- Purpose: guide hot engine air past a fan's blade tips and into an exhaust duct, in an aircraft with a plastic body.
- Datum: the front face of a 6 mm plywood frame; distances run aft along the fan's axis.
- Frame: round opening, 162.4 mm.
- Fan: 158 mm across, blades between 22 and 44 mm, up to 7,500 rpm. Its shaft bearing hangs on the same frame.
- Duct: its thin aluminium front wall starts at 44 mm and has a 161 mm opening. The joint must be tight and permanent.
- Air: about 0.1 kg/s, 430 Pa, around 100 °C on a hot day.
- Weight matters, as it sits in the tail half.
- Yearly need: 24.

The ring must be round, thin and proof against hot air, and it has to join an aluminium duct for good. I cut a strip of 0.6 mm 5052-H32 by laser, roll it shut and weld the seam. The alloy rolls and welds well, and the ring can be welded to the duct's wall. A spun or turned ring would need a tool or waste most of a billet.

The bore is 161 mm, flush with the duct's opening. That leaves 1.5 mm round the blade tips: little leakage, yet room for an out-of-round rolled ring and for play in the shaft.

Outside it measures 162.2 mm, and heat-proof silicone beds it in the plywood. An opening of 162.4 mm leaves only 0.1 mm all round for that, which is too little: from 20 to 100 °C the ring grows by 162.2 × 0.000024 × 80 = 0.31 mm across, the plywood hardly at all, and the opening is only 0.2 mm larger, so the hot ring would squeeze out the film and jam in the wood. A smaller ring would no longer be flush with the duct's opening, so I ask the frame's designer to widen the frame's opening by 1 mm, to 163.4 mm, before the ring is bedded in: that leaves 0.6 mm all round for the silicone when cold and about 0.45 mm when hot, with the ring shimmed central to the fan while it cures. The ring is 44 mm long, from the frame's front face to the duct, and covers the blades over their whole depth.

CAD program (CadQuery, mm):

```python
"""Fan ring."""

import cadquery as cq

FRAME_X = {"tank": 1232, "wing front": 1425, "wing rear": 1503, "fire": 1794, "baffle": 2068.2, "engine bay": 2160, "bearing": 2430}
DUCT_X, DUCT_T, FAN_RING_BORE = (2204, 2340), 0.6, 161  # welded aluminium: it leads the hot air from the fan out through the belly
size = (FAN_RING_BORE + 2 * DUCT_T, DUCT_T)
length = DUCT_X[0] - FRAME_X["engine bay"]

result = (
    cq.Workplane("XY")
    .circle(size[0] / 2)
    .circle(size[0] / 2 - size[1])
    .extrude(length)
)
```
